An unground ceramic tube is clamped between steel feet. Something must lie between ceramic and steel at each end to even out the pressure, because neither face is truly flat.

- Tube end: 28 mm outside, 18 mm bore, both edges chamfered 0.4 mm.
- Foot: flat face with a round top of 14 mm radius about the tube's axis. A raised cone in its middle is 19.5 mm across at the root and passes through this piece into the bore.
- The piece must centre itself on that root.
- Clamp force 500 N, held for years at up to about 150 °C.
- Up to 1 mm of length is free at each end.
- It forms part of a 400 V creepage path, so it must insulate.
- Needed: 40,000 a year.

The cushion has to insulate, give slightly under load and keep its thickness when hot. Mica sheet does all three, where rubber or fibre would creep or char over the years.

A plain ring is enough. Its 28 mm outside matches the tube and the foot's round top, so nothing sticks out. The 19.6 mm hole slips over the 19.5 mm root of the cone and centres there. The web is 4.2 mm wide, robust enough to cut and handle.

Inside the tube's chamfers about 280 mm² is in contact, so 500 N presses at 1.8 MPa.

The sheet is 0.5 mm thick, half the length available. Hole and rim are cut in one stroke of a steel-rule die, which keeps them concentric and is cheap to make.

CAD program (CadQuery, mm):

```python
"""Mica cushion."""

import cadquery as cq

TUBE_D = 28
TUBE_R = TUBE_D / 2
MICA_T = 0.5
MICA_HOLE = 19.6  # centres on the root of the foot's dish

cushion = cq.Workplane("XY").circle(TUBE_R).circle(MICA_HOLE / 2).extrude(MICA_T)

result = cushion
```
